- Ties together three upright plates of a marble run's lifting wheel and sets the distances between them.
- Distances are from the middle plane of the gears. Front plate: 6.5 to 2.5 mm in front. Rear plate: 2.5 to 6.5 mm behind. Ball guard: 12.5 to 16.5 mm behind.
- Holes, all on one axis: 6.42 × 4 mm in the front and rear plates, 3.92 × 4 mm in the guard.
- The plates go on one after another: front, rear, guard.
- Turning gears pass 11.9 mm from the axis, between the front and rear plates.
- Load: rising balls lean on the guard with less than 0.3 N in all; the buyer's thumbs push much harder during assembly.
- Put together by hand, without glue. The shop works in sheet wood.
- Six per product, 24,000 a year.

Three plates at fixed distances, put on in sequence, call for a strip that steps down towards the rear. It is laser-cut from 4 mm birch plywood, whose thickness fills the 4 mm side of every hole.

The body is 10 mm wide and 5 mm long. Its shoulders hold the front and rear plates 5 mm apart, and its half width of 5 mm stays well clear of the gears at 11.9 mm. A 6.5 mm bar runs through both plates, 0.08 mm tight in their holes.

Behind the rear plate the bar keeps its width, so that the plate can slide over it. At 12.5 mm it steps down to a 4 mm tab for the guard, and that step is the guard's stop. The tab is 4 mm long and ends flush with the guard's back. Each tip has a 0.4 mm lead-in, so the buyer can start the plates by hand.

CAD program (CadQuery, mm):

```python
"""Guard spacer."""

import cadquery as cq

T = 4
LEAD_IN = 0.4  # on every tip
PLAY = 0.5  # between layers that pass each other
LAYER = T + PLAY
SPACER_TAB = 6.5
GUARD_Y = 14.5  # from the middle plane of the gears to that of the guard


def tenons(width, start, end):
    """A bar along y with a lead-in at both ends."""
    return (
        cq.Workplane("XY", origin=(0, start, 0))
        .box(width, end - start, T, centered=(True, False, True))
        .edges("|Z")
        .chamfer(LEAD_IN)
    )


def tongue(width, root, tip):
    """A tab along y, with a lead-in at its tip."""
    return (
        cq.Workplane("XY", origin=(0, root, 0))
        .box(width, tip - root, T, centered=(True, False, True))
        .edges("|Z and >Y")
        .chamfer(LEAD_IN)
    )


tab = SPACER_TAB
width = 10

piece = (
    tenons(tab, -LAYER - T / 2, GUARD_Y - T / 2)
    .union(cq.Workplane("XY").box(width, 2 * LAYER - T, T))
    .union(tongue(T, GUARD_Y - T / 2, GUARD_Y + T / 2))
)

result = piece
```
